Air enters a floor-standing chiller through this cover, which hides and guards the finned coil behind it. The user takes it off by hand to vacuum the fins.

Datum: cabinet centreline at floor level, on the front frame's face; mm.
- Coil opening in the frame: 298 wide, z 84 to 360.
- The frame carries four ball studs, ball 6 mm, at x ±180, z 140 and 355, the ball's middle 8 in front of the face.
- Below the coil the base's ledge stands 35 out from the frame, from x −180 to 180, z 57 to 73; the cover goes over it.
- Air: 1,100 m³/h, drawn by a fan with 110 Pa to spare for the whole path.
- No opening may pass a 12 mm finger.
- Room: the control panel starts at z 398 and stands 41 proud of the frame at its edges, 47 in the middle; the cabinet is 413 wide; keep 40 clear of the floor.
- Knocks from feet and vacuum nozzles; indoors.
- 1,500 a year, without a press die.

I fold a tray from 1.2 mm DC01 and powder coat it. Thirteen slats, each 316 mm long, are cut free on three sides by laser with a 1.5 mm slit, then bent inwards and up at 45°. That needs no die, and someone standing in front sees slats, not fins.

Slats 15 mm long on a 22 mm pitch leave a clear gap of 10.6 mm, under the 12 mm finger. The free area is 13 × 316 × 10.6, or 0.044 m², so air passes at about 7 m/s. That velocity head is 29 Pa. Sharp-edged slats cost about one and a half heads, half at the entry and one as the jets die out behind, so 44 Pa of the fan's 110. That leaves 66 Pa for the coil and the way out. I have no figure for what those two take, so I can't yet call it enough: measure the flow on a first machine, with coil, fan and cabinet in place, against the 1,100 m³/h. It is in any case a reason not to close the slats further.

The tray is 37.5 mm deep, which keeps its face level with the edges of the panel above and its own edges stiff against kicks. Its sides turn in again at the back by 36.5 mm. Those hems hold four 8 mm holes for rubber grommets that snap over the balls, so it pulls off without tools.

The part in CadQuery (millimetres):

```python
"""Front grille. Here y runs forward from the cabinet's rear, so the front frame's face is at y = 563; x and z are the brief's."""

from math import cos, radians, sin, tan
import cadquery as cq

BOTH = (1, -1)
HALF = 206.5
DEPTH = 563
FRONT = 604
SKIN = 1.2
DECK = 73
SIDE_LO = 53
FASCIA_LO = 398
INTAKE_HI, INTAKE_BACK, INTAKE_HEM = FASCIA_LO - 2, DEPTH + 3.5, 170
SLATS, SLAT_HALF, SLAT_Z, SLAT_PITCH, SLAT_L, SLAT_RISE, SLIT = 13, 158, 76, 22, 15, 45, 1.5


def block(x, y, z):
    """A box between two values on each axis."""
    return (
        cq.Workplane("XY")
        .box(abs(x[1] - x[0]), abs(y[1] - y[0]), abs(z[1] - z[0]))
        .translate((sum(x) / 2, sum(y) / 2, sum(z) / 2))
    )


def folded(outer, inner, bends):
    """Sheet left between two blocks, with its bends rounded."""
    return outer.edges(bends).fillet(2 * SKIN).cut(inner.edges(bends).fillet(SKIN))


BALL_STUDS = [(s * 180, z) for s in BOTH for z in (140, 355)]

face, rim = FRONT - SKIN / 2, (INTAKE_BACK + 2 * SKIN, FRONT - 2 * SKIN)
inside = HALF - SKIN

# front sheet with its top and bottom flanges
span = (3 * SKIN - HALF, HALF - 3 * SKIN)
grille = folded(
    block(span, (INTAKE_BACK, FRONT), (SIDE_LO, INTAKE_HI)),
    block(span, (INTAKE_BACK, FRONT - SKIN), (SIDE_LO + SKIN, INTAKE_HI - SKIN)),
    "|X and >Y",
)

# side flanges
span = (SIDE_LO + 3 * SKIN, INTAKE_HI - 3 * SKIN)
grille = grille.union(
    folded(
        block((-HALF, HALF), (rim[0], FRONT), span),
        block((-inside, inside), (rim[0], FRONT - SKIN), span),
        "|Z and >Y",
    )
)

# side flanges with hems at the back
span = (DECK + 8, INTAKE_HI - 3 * SKIN)
hemmed = folded(
    block((-HALF, HALF), (INTAKE_BACK, FRONT), span),
    block((-inside, inside), (INTAKE_BACK + SKIN, FRONT - SKIN), span),
    "|Z",
).cut(block((-INTAKE_HEM, INTAKE_HEM), (INTAKE_BACK - 1, rim[1]), span))
grille = grille.union(hemmed)

for z in (SIDE_LO, INTAKE_HI - SKIN):  # the flanges close the corners
    grille = grille.union(block((-HALF, HALF), (INTAKE_BACK, rim[1]), (z, z + SKIN)))
for s in BOTH:
    grille = grille.union(
        block((s * HALF, s * (HALF - SKIN)), rim, (SIDE_LO + 1.6, INTAKE_HI - 1.6))
    )

# holes for the ball studs
grille = grille.cut(
    cq.Workplane("XZ", origin=(0, DEPTH + 8.5, 0))
    .pushPoints(BALL_STUDS)
    .circle(8 / 2)
    .extrude(9)
)

# one slat, bent back from the front sheet
rise = radians(SLAT_RISE)
tip = (face - SLAT_L * sin(rise), SLAT_L * cos(rise))
dy, dz = SKIN / 2 * cos(rise), SKIN / 2 * sin(rise)
miter = SKIN / 2 * tan(rise / 2)
slat = (
    cq.Workplane("YZ")
    .polyline([
        (FRONT - SKIN, -3),
        (FRONT, -3),
        (FRONT, miter),
        (tip[0] + dy, tip[1] + dz),
        (tip[0] - dy, tip[1] - dz),
        (FRONT - SKIN, -miter),
    ])
    .close()
    .extrude(SLAT_HALF, both=True)
    .edges("|X").edges(cq.selectors.NearestToPointSelector((0, FRONT, miter)))
    .fillet(2 * SKIN)
    .edges("|X").edges(cq.selectors.NearestToPointSelector((0, FRONT - SKIN, -miter)))
    .fillet(SKIN)
)
slot = block(
    (-SLAT_HALF - SLIT, SLAT_HALF + SLIT), (FRONT - 2, FRONT), (-1.5, SLAT_L + SLIT)
)
for k in range(SLATS):
    place = (0, 0, SLAT_Z + k * SLAT_PITCH)
    grille = grille.cut(slot.translate(place)).union(slat.translate(place))

result = grille
```
